This cover keeps sun and dust off a drone's packs and electronics, and swings open for every pack change. The datum is the deck's centre and top face.
- The deck has twelve sides: six at 240 mm from the centre, and six at 231.8 mm between them. The rim rests on a soft seal, 4.2 mm up.
- Strapped packs reach 70.5 mm high, out to (±140, ±103).
- A satellite receiver, 50 mm across, reaches 90 mm at (0, 166). It must see the sky by radio.
- Hinges on the -y side: M3 at x = ±44 and ±68, 13.5 mm up. Their friction, 0.7 N m each, helps to hold the cover open. An aluminium strip, 150 x 36 x 1.5 mm, is bonded inside the wall behind them to take it.
- M6 lamp between them, 22.5 mm up; M8 plunger opposite, 15.5 mm up.
- Total height above the deck: at most 200 mm.
- 100 a year, with little money for tools.

Radio has to pass, and the part lives in the sun, so it is plastic: white ASA, which weathers well and stays cooler than a dark cover. A hundred a year won't pay for an injection mould of this size. A 3 mm sheet, vacuum formed over one tool to a wall of about 1.8 mm, will do.

Forming sets the shape. The walls lean in by 3° to release, and the outer edges are rounded to 4 mm. The draw is only about 95 mm deep over 480 mm, yet the formed surface is about 1.6 times the area it covers. So the 3 mm sheet thins to about 1.9 mm on average; a 1.8 mm sheet would end at 1.1 mm. The walls can come out thinner than the top, so the first cover must be measured at the hinges.

The top's inside is about 90 mm above the deck, 19 mm over the straps. Only the receiver needs more, so a local hump rises 8 mm above the top, and gives it nearly 8 mm of air. Five shallow ribs, 2.5 and 3 mm high, stiffen the flat top. The rim is trimmed, and the holes for hinges, lamp and plunger are drilled in a jig, since forming can't place them accurately.

The model, in CadQuery:

```python
"""Canopy. Heights are from the ground: the deck's top face, the brief's datum, is at DECK_Z = 643.5."""

import math
import cadquery as cq

ARM_Z = 623
ARM_ANGLES = range(0, 360, 60)
CLEAR = {3: 3.4, 4: 4.5, 5: 5.5, 6: 6.6}
BODY_R, FACE_HALF = 240, 48  # twelve sides: a short one at each arm, a long one between
LONG_R = BODY_R * math.cos(math.radians(30)) + FACE_HALF / 2
DECK_T = 1.5
FRAME_GAP = 38
ROOF_Z = ARM_Z + FRAME_GAP / 2
DECK_Z = ROOF_Z + DECK_T
GASKET_T = 6
GASKET_SQUEEZE = 0.3
RIM_Z = DECK_Z + GASKET_T * (1 - GASKET_SQUEEZE)
SHOULDER_Z, TOP_Z, TOP_INSET = 710, 735, 35
CANOPY_T, CANOPY_INSET, CANOPY_DRAFT, CANOPY_EDGE = 1.8, 0.5, 3, 4
RIB_R, RIB_H, CROSS_RIB_H = 8, 3, 2.5
RIBS_ALONG_X = [(-112, 155), (0, 194), (112, 155)]  # y, half length
RIBS_ALONG_Y = [(-124, 147), (124, 147)]  # x, half length
HUMP_Y, HUMP_TOP, HUMP_SIZE, HUMP_DRAFT = 166, 743, (76, 54), 30
HINGE_X = 56
HINGE_HOLES = 24
HINGE_SCREW_Z = 657
LAMP_Z, LAMP_D, PANEL_PLAY = 666, 6, 0.2  # the lamp looks out between the hinges
LATCH_Z = 659
LATCH_D = 8
SIGNS = (1, -1)


def polar(r, angle, across=0):
    c, s = math.cos(math.radians(angle)), math.sin(math.radians(angle))
    return r * c - across * s, r * s + across * c


def body_outline(inset=0):
    """The twelve corners of the body, drawn in by inset."""
    half = FACE_HALF - inset * math.tan(math.radians(15))
    return [polar(BODY_R - inset, a, t) for a in ARM_ANGLES for t in (-half, half)]


HINGE_SCREWS_X = [s * (HINGE_X + t * HINGE_HOLES / 2) for t in SIGNS for s in SIGNS]


def canopy_wall(z):
    """How far the outside of a long side is from the centre at height z."""
    return LONG_R - CANOPY_INSET - (z - RIM_Z) * math.tan(math.radians(CANOPY_DRAFT))


def on_canopy(x, z, side):
    """A place on the hinged (-1) or the latched (1) side, with z pointing out."""
    lean = math.radians(CANOPY_DRAFT)
    return cq.Plane((x, side * canopy_wall(z), z), (1, 0, 0), (0, side * math.cos(lean), math.sin(lean)))


LAMP_PLACE, LATCH_PLACE = on_canopy(0, LAMP_Z, -1), on_canopy(0, LATCH_Z, 1)
CANOPY_HOLES = [(on_canopy(x, HINGE_SCREW_Z, -1), CLEAR[3]) for x in HINGE_SCREWS_X] + [(LAMP_PLACE, LAMP_D + PANEL_PLAY), (LATCH_PLACE, LATCH_D + PANEL_PLAY)]


def grown(solid, distance):
    """The solid with its outside moved out by distance, round at the edges."""
    shells = solid.shell([], distance).Shells()
    return cq.Solid.makeSolid(max(shells, key=lambda s: s.BoundingBox().DiagonalLength))


def canopy_body(wall=0, skirt=12):
    """The canopy's solid form, wall under its outside, running on past the rim by skirt."""
    slope = math.atan2(TOP_Z - SHOULDER_Z, TOP_INSET)
    inset = lambda z: LONG_R - canopy_wall(z) + CANOPY_EDGE
    knee = SHOULDER_Z - CANOPY_EDGE * math.tan((math.pi / 2 - slope) / 2)
    levels = [(RIM_Z - skirt, inset(RIM_Z - skirt)), (knee, inset(knee)), (TOP_Z - CANOPY_EDGE, TOP_INSET + CANOPY_EDGE * math.tan(slope / 2))]
    facets = cq.Solid.makeLoft(
        [cq.Wire.makePolygon([cq.Vector(x, y, z) for x, y in body_outline(d)], close=True) for z, d in levels], True
    )
    flare = 2 * (HUMP_TOP - SHOULDER_Z) * math.tan(math.radians(HUMP_DRAFT))
    hump = (
        cq.Workplane("XY", origin=(0, HUMP_Y, SHOULDER_Z - CANOPY_EDGE))
        .rect(HUMP_SIZE[0] + flare, HUMP_SIZE[1] + flare / 2)
        .workplane(offset=HUMP_TOP - SHOULDER_Z)
        .rect(*HUMP_SIZE)
        .loft(ruled=True)
    )
    rounded = [grown(part, CANOPY_EDGE - wall) for part in (facets, hump.solids().val())]
    beads = []
    r = RIB_R - wall
    k = r * math.sqrt(0.5)
    for ribs, height, turn in ((RIBS_ALONG_X, RIB_H, 0), (RIBS_ALONG_Y, CROSS_RIB_H, 90)):
        for across, half in ribs:
            bead = (
                cq.Workplane("XZ", origin=(0, across, TOP_Z + height - RIB_R))
                .moveTo(-half - r, 0)
                .threePointArc((-half - k, -k), (-half, -r))
                .lineTo(half, -r)
                .threePointArc((half + k, -k), (half + r, 0))
                .close()
                .revolve(360, (0, 0, 0), (1, 0, 0))
                .rotate((0, 0, 0), (0, 0, 1), turn)
            )
            beads.append(bead.solids().val())
    return cq.Workplane(obj=rounded[0].fuse(rounded[1], *beads).clean())


below_rim = cq.Workplane("XY", origin=(0, 0, RIM_Z)).rect(3 * BODY_R, 3 * BODY_R).extrude(-50)
canopy = canopy_body().cut(canopy_body(CANOPY_T)).cut(below_rim)
for place, d in CANOPY_HOLES:
    canopy = canopy.cut(cq.Workplane(place).circle(d / 2).extrude(2 * CANOPY_T, both=True))

result = canopy
```
